A swing arm carries a pallet jack's driven wheel. Its main web, 12 mm thick and 55 mm high near the pivot, sits near the middle of a long hub. A horizontal floor plate is welded to the web's foot but doesn't reach the hub. This part ties the floor to the hub's outer end.

- Hub axis: 60 mm above the floor of the hall. The hub's outer spigot is 28 mm across and starts at a shoulder 48 mm from the leg's middle.
- Floor plate: top face 27 mm above ground, reaching 60 mm from the leg's middle, and ending below the hub's axis.
- The tyre, 330 mm from the pivot, can push sideways with 1.6 kN.
- The arm swings 2.5° up and 2.6° down under a fixed roof, 86 mm above ground.
- Hoses pass further out, so stay within 62 mm of the leg's middle.
- Two per truck, 400 a year.

Left alone, the web would have to pass the tyre's side moment, 1.6 kN × 330 mm = 528 Nm, into the hub about its thin side. A second wall between floor and hub turns the open arm into a frame and shares that moment.

The cheek is a laser-cut plate of 12 mm S355, as thick as the web it works with. It fills the space from the hub's shoulder to the floor plate's edge, 48 to 60 mm from the leg's middle.

Its outline is a boss round the hub, running down by tangents to a straight foot 44 mm long, which gives the weld to the floor its length. The boss has a 24 mm radius about the pivot. It therefore stays 2 mm under the roof at every angle of the arm.

A 28.2 mm hole slips over the spigot and places the cheek for welding. It needs no machining.

The model, in CadQuery:

```python
"""Arm cheek. Joins the floor to the hub's outer end, and so makes the arm stiff against the tyre's side force.
x = 0 is the middle of the cheek's thickness, 54 mm from the leg's middle. The pivot lies at y = -480, with the tyre toward -y; z is the height above ground."""

from math import acos, atan2, cos, hypot, sin
import cadquery as cq

CRANK_SPIGOT = 28
ARM_Y = -480
ARM_Z = 60
ARM_BOSS = 24
BRACKET_T = 12
FLOOR_LOW = 17
FLOOR_T = 10
CHEEK_LEN = 50
FLOOR_TOP = FLOOR_LOW + FLOOR_T


def hull(plane, *bosses):
    """Round bosses (x, y, radius), listed anticlockwise, joined by their tangents."""
    points = []
    for (x0, y0, r0), (x1, y1, r1) in zip(bosses, bosses[1:] + bosses[:1]):
        a = atan2(y1 - y0, x1 - x0) - acos((r0 - r1) / hypot(x1 - x0, y1 - y0))
        points += [(x0 + r0 * cos(a), y0 + r0 * sin(a)), (x1 + r1 * cos(a), y1 + r1 * sin(a))]
    shape = cq.Workplane(plane).moveTo(*points[0])
    for tangent_end, arc_end in zip(points[1::2], points[2::2] + points[:1]):
        shape = shape.lineTo(*tangent_end).tangentArcPoint(arc_end, relative=False)
    return shape.close()


result = (
    hull("YZ", (ARM_Y, ARM_Z, ARM_BOSS), (ARM_Y - CHEEK_LEN + 3, FLOOR_TOP + 3, 3), (ARM_Y - 3, FLOOR_TOP + 3, 3))
    .moveTo(ARM_Y, ARM_Z)
    .circle((CRANK_SPIGOT + 0.2) / 2)
    .extrude(BRACKET_T / 2, both=True)
)
```
